This plate carries the drives and controller of a battery shuttle as one unit that can be wired on the bench. Origin: the plate's datum point; x across the shuttle, y to the rear.

- Stands on four M4 rubber mounts at x = ±224, y = −43 and 53.
- A frame member begins at y = −63.5, and a moving chain at y = 67.5, at the plate's own height.
- Two servo drives at (−70, −4) and (176, −4), screws 95 apart along x.
- Isolator (24, 15) and contactor (24, −17), screws 74 apart; converter (24, −48), 84 apart. All these have M4 screws, 10 long, through ears 4 thick.
- Circuit board at (−168, 0) on four press-in standoffs, 84 x 112 apart, for 4.2 mm holes.
- Four M3 cable anchors at y = 54, x = −69, 71, 141 and 211.
- About 2 kg in all, no fan; the plate should help to spread the drives' heat.
- 200 a year.

A flat plate is enough, since everything stands on one level. I take 5052 aluminium, which spreads the drives' heat and needs no paint.

The thickness comes from the screws. They are 10 mm long and pass through 4 mm ears, so 6 mm of plate uses the rest of the thread and nothing sticks out below. Six millimetres of M4 is more than eight turns, and no nuts are needed underneath, where nobody could hold them once the plate is in.

The outline is 464 x 122 mm with 4 mm corners. That leaves 2.5 mm to the frame member and 6.5 to the chain; the chain gets the larger gap because it moves.

The outline is laser-cut. All 22 holes are then drilled in one jig: ten for M4 and four for M3 threads, four of 4.2 for the standoffs and four of 4.5 for the mounts.

The part in build123d (millimetres):

```python
"""Control plate."""

from build123d import *

CONTROL_AT = (0, -238)
CONTROL_SIZE = (464, 122, 6)
CONTROL_MOUNTS = [(side * 224, y) for side in (-1, 1) for y in (-281, -185)]
CONTROLLER_AT = (-168, CONTROL_AT[1])
CONTROLLER_HOLES = (84, 112)
ANCHOR_EAR = 11
DRIVE_SIZE, DRIVE_EARS = (85, 100, 35), (95, 0)
PLATE_UNITS = {
    "Travel drive": ((-70, -242), DRIVE_SIZE, DRIVE_EARS),
    "Lift drive": ((176, -242), DRIVE_SIZE, DRIVE_EARS),
    "Isolator": ((24, -223), (60, 26, 40), (74, 0)),
    "Contactor": ((24, -255), (60, 34, 52), (74, 0)),
    "Converter": ((24, -286), (70, 24, 36), (84, 0)),
}
TRUNK_Y = -184
PLATE_TIE_X = (-80, 60, 130, 200)
CLEARANCE = {3: 3.4, 4: 4.5, 5: 5.5, 6: 6.6, 8: 9, 10: 11, 12: 13.5}


def grid(spacing, centre=(0, 0)):
    return sorted({(centre[0] + sx * spacing[0] / 2, centre[1] + sy * spacing[1] / 2) for sx in (-1, 1) for sy in (-1, 1)})


STANDOFF_D, STANDOFFS = 4.2, grid(CONTROLLER_HOLES, CONTROLLER_AT)
CONTROL_THREADS = {3: [(x + ANCHOR_EAR, TRUNK_Y) for x in PLATE_TIE_X], 4: [p for centre, _, ears in PLATE_UNITS.values() for p in grid(ears, centre)]}

with BuildPart() as plate:
    with BuildSketch():
        RectangleRounded(*CONTROL_SIZE[:2], 4)
    extrude(amount=CONTROL_SIZE[2])
    for diameter, points in (*CONTROL_THREADS.items(), (STANDOFF_D, STANDOFFS), (CLEARANCE[4], CONTROL_MOUNTS)):
        with Locations(*[(x - CONTROL_AT[0], y - CONTROL_AT[1]) for x, y in points]):
            Hole(diameter / 2)

result = plate.part
```
